Two cable connectors have to stand on top of a servo motor's cast deck, which is 68 to 70 mm wide and 36 mm long. This part carries them and is measured from the middle of its underside, with y across the motor. The connector bases are 25.7 mm square with 3 mm corner radii, centred at y = ±16. Each takes four M2.5 x 8 screws on a 20 mm square, through a 2.3 mm lip, and seals on the top face. Round lead bushes, 15.8 mm across, pass up through both centres. M3 button screws with 5.7 mm heads go down into the deck at (±12.85, ±31). A 1.5 mm sponge sheet below must be squeezed to 1 mm and no further. The part carries the earth from deck to connectors. Loads are cable weight and hand force; 5,000 are needed a year.

Everything here is flat faces and straight holes, so the plate is milled from 6061-T6 bar, 35 x 70 x 8.5 mm, and needs no die.

A recess 1 mm deep and 56 mm wide holds the sponge. The 7 mm feet left at both ends sit metal to metal on the deck under the M3 screws, so tightening cannot crush the seal.

Above the recess 7.5 mm remains. The connector screws reach 5.7 mm into it, more than twice their diameter, and stop short of the sponge. The centre holes are 16 mm for the bushes.

The M3 heads pass the rounded corners of the bases by only 0.1 mm, so the hole positions matter. Their seats are sunk 0.4 mm.

The plate is anodised black, with feet, seats and threads left bare for the earth.

The part in CadQuery (millimetres):

```python
"""Connector plate."""

import cadquery as cq

DECK_HALF = 35
GASKET_ROOM = 1
PLATE_L, PLATE_W, PLATE_T, PLATE_R, PLATE_EDGE = 35, 2 * DECK_HALF, 8.5, 0.8, 0.3
PLATE_SCREW_PITCH, M3_CLEAR, PLATE_HOLE, PLATE_SINK_D, PLATE_SINK = (25.7, 62), 3.4, 16, 6.5, 0.4
CONNECTOR_PITCH = 32
PLATE_RECESS_W = 56  # for its gasket, between the feet that the screws clamp
BASE_SCREW_PITCH = 20

CONNECTORS = [(0, -CONNECTOR_PITCH / 2), (0, CONNECTOR_PITCH / 2)]
BASE_SCREWS = [(sx * BASE_SCREW_PITCH / 2, sy * BASE_SCREW_PITCH / 2) for sx in (-1, 1) for sy in (-1, 1)]
CONNECTOR_SCREWS = [(x + dx, y + dy) for x, y in CONNECTORS for dx, dy in BASE_SCREWS]

plate = (
    cq.Workplane("XY")
    .rect(PLATE_L, PLATE_W)
    .extrude(PLATE_T)
    .edges("|Z")
    .fillet(PLATE_R)
    .faces(">Z")
    .edges()
    .chamfer(PLATE_EDGE)
    .cut(cq.Workplane("XY").box(PLATE_L, PLATE_RECESS_W, 2 * GASKET_ROOM))
)

plate = (
    plate.faces(">Z")
    .workplane(origin=(0, 0, PLATE_T))
    .pushPoints(CONNECTORS)
    .hole(PLATE_HOLE)
    .rarray(*PLATE_SCREW_PITCH, 2, 2)
    .cboreHole(M3_CLEAR, PLATE_SINK_D, PLATE_SINK)
    .pushPoints(CONNECTOR_SCREWS)
    .hole(2.5)
)

result = plate
```
